- Encloses a toothed-belt stage beside a drive block and carries its motor plate. 100 a year, dry hall.
- Datum: the drive shaft's axis, at the block's side face; distances run outward from that face.
- Block: 112 mm high, centred on the axis; M6 threads at ±19 along, ±33 up. A 47 mm centring ring stands 4 mm out. The block's underside is level with the bench.
- Beside the block, from 30 to 60 mm toward the base, lies a plate flush with its face; beyond 60 mm the base stands 2 mm proud, and its foot 24 mm.
- Large pulley: 22 to 52 mm out, 98 mm across its belt. The shaft is 19 mm thick up to the pulley; its end screw reaches 62 mm.
- Motor axis: 136.3 mm above, adjustable ±3 mm. Its plate, 94 mm square and 12 mm thick with a 56 mm bore, lies 0 to 12 mm out; M5 threads at ±42 and ±14, with 10 mm washers.
- Belt pull on the motor: 450 N peak, besides the belt's pretension.
- A flat lid closes the outside.

The housing has to hold two axes parallel and let one of them slide. At 100 a year I mill it from a 6061-T6 block, belt room first.

- The room is a slot 104 mm wide, which leaves 3 mm round the belt. The side walls are 7 mm.
- An 8 mm floor carries the motor plate. Its bore and four screw holes are slots with 6 mm of travel, which gives the ±3 mm. The washers stay clear of the round wall at the top of that travel.
- Below the motor a pad 12 mm thick, as thick as the motor plate, reaches the block. A 47 mm seat, 4.2 mm deep, takes the ring without bottoming.
- Only the block may locate the housing. The pad is therefore cut back 0.5 mm over the neighbouring plate, and the housing ends 59 mm from the axis, 1 mm short of the base. Its underside lies 55 mm below the axis, 1 mm clear of the bench: the play of the M6 screws lets a corner turn 0.5 mm lower, and an underside level with the block's would come down on the bench. That leaves a 3 mm wall below the belt room. I ask the lid's designer to end the lid at the same height, 1 mm above the bench.
- The outer face lies 66 mm out, 4 mm beyond the shaft's screw.

The part in FreeCAD (millimetres):

```python
"""Belt housing. The origin lies on the drive shaft's axis, 88 mm inside the block's side face; x runs outward, y away from the base and z up."""

import FreeCAD as App
import Part
from FreeCAD import Vector

LEFT = Vector(-1, 0, 0)
RIGHT = Vector(1, 0, 0)


def both(size):
    return (-size, size)


def row(count, pitch, middle=0):
    return [middle + (k - (count - 1) / 2) * pitch for k in range(count)]


def grid(us, vs):
    return [(u, v) for u in us for v in vs]


METRIC = {
    4: dict(pitch=0.7, clear=4.5, bore=7.5, sink=4.4),
    5: dict(pitch=0.8, clear=5.5, bore=9.5, sink=5.4),
    6: dict(pitch=1, clear=6.6, bore=11, sink=6.4),
}
LEAD_IN = 0.5  # chamfer of seats, pilots and shaft ends
B6204_OUTER, B6204_WIDTH = 47, 14
BASE_L = 2010
PLATE_W = 176
PLATE_T = 30
AXLE_Z = 56
DRIVE_Y = 2070
SIDE_BELT_C = 136.3
BLOCK_FRONT = BASE_L + PLATE_T - DRIVE_Y
RIGHT_BEARING_X = 68
SHAFT_COLLAR = 28
RING_L = 10
RING_PLAY = 0.2
HOUSING_X = (100, 154)
HOUSING_W = 118
HOUSING_H = 246  # its top, from the bench
HOUSING_BOTTOM = 1 - AXLE_Z  # 1 mm above the bench, as the screws' play lets a corner turn 0.5 mm lower
HOUSING_FLOOR = 8
HOUSING_ROOM = 104
HOUSING_SCREWS, HOUSING_RELIEF = grid(both(19), both(33)), 0.5
LID_SCREWS = grid(both(44), row(2, 218, HOUSING_H / 2 - AXLE_Z))
MOTOR_PLATE_BORE = 56
MOTOR_PLATE_SCREWS, MOTOR_SLIDE = grid(both(42), both(14)), 6


def spots(way, at, pattern=((0, 0),)):
    """Places on a face that looks toward way, each with the direction out of the face."""
    return [(Vector(at, y, z), way) for y, z in pattern]


def slab(xs, ys, zs):
    sizes = [abs(b - a) for a, b in (xs, ys, zs)]
    return Part.makeBox(*sizes, Vector(min(xs), min(ys), min(zs)))


def slot(x, y, z, length, d, deep):
    """An upright slot around (y, z), with its length between the arcs' centres, from x outward."""
    r, low, high = d / 2, z - length / 2, z + length / 2
    a, b = Vector(x, y + r, low), Vector(x, y + r, high)
    c, e = Vector(x, y - r, high), Vector(x, y - r, low)
    wire = Part.Wire([
        Part.LineSegment(a, b).toShape(),
        Part.Arc(b, Vector(x, y, high + r), c).toShape(),
        Part.LineSegment(c, e).toShape(),
        Part.Arc(e, Vector(x, y, low - r), a).toShape(),
    ])
    return Part.Face(wire).extrude(Vector(deep, 0, 0))


def drill(places, d, deep):
    return [Part.makeCylinder(d / 2, deep, p, way * -1) for p, way in places]


def tap(places, size, deep):
    """A blind thread, with the core hole three pitches deeper."""
    pitch = METRIC[size]["pitch"]
    return drill(places, size - pitch, deep + 3 * pitch) + drill(places, size, deep)


def clear(places, size, through):
    return drill(places, METRIC[size]["clear"], through)


def counterbore(places, size, through):
    return clear(places, size, through) + drill(places, METRIC[size]["bore"], METRIC[size]["sink"])


def cone(places, d, deep):
    return [Part.makeCone(d / 2, d / 2 - deep, deep, p, way * -1) for p, way in places]


def seat(places, d, deep):
    """A bore, H7, with its lead-in."""
    return drill(places, d, deep) + cone(places, d + 2 * LEAD_IN, LEAD_IN)


pad, (inner, outer) = PLATE_W / 2, HOUSING_X
floor = inner + HOUSING_FLOOR

housing = slab(HOUSING_X, both(HOUSING_W / 2), (HOUSING_BOTTOM, HOUSING_H - AXLE_Z))
housing = housing.fuse(slab((pad, inner), both(HOUSING_W / 2), (HOUSING_BOTTOM, AXLE_Z))).removeSplitter()

cuts = [slab((pad, pad + HOUSING_RELIEF), (-HOUSING_W / 2, BLOCK_FRONT + HOUSING_RELIEF), both(AXLE_Z))]  # clears the plate beside the block
cuts.append(slot(floor, 0, HOUSING_H / 2 - AXLE_Z, HOUSING_H - 2 * AXLE_Z, HOUSING_ROOM, outer - floor))  # room for the side belt
# the motor slides up to tighten the belt
cuts.append(slot(inner, 0, SIDE_BELT_C, MOTOR_SLIDE, MOTOR_PLATE_BORE, HOUSING_FLOOR))
for y, z in MOTOR_PLATE_SCREWS:
    cuts.append(slot(inner, y, SIDE_BELT_C + z, MOTOR_SLIDE, METRIC[5]["clear"], HOUSING_FLOOR))
cuts += drill(spots(LEFT, pad), SHAFT_COLLAR + 2, floor - pad)
cuts += seat(spots(LEFT, pad), B6204_OUTER, RIGHT_BEARING_X + B6204_WIDTH + RING_L + RING_PLAY - pad)
cuts += counterbore(spots(RIGHT, floor, HOUSING_SCREWS), 6, floor - pad)
cuts += tap(spots(RIGHT, outer, LID_SCREWS), 4, 10)
for tool in cuts:
    housing = housing.cut(tool)

result = housing.removeSplitter()
Part.show(result)
```
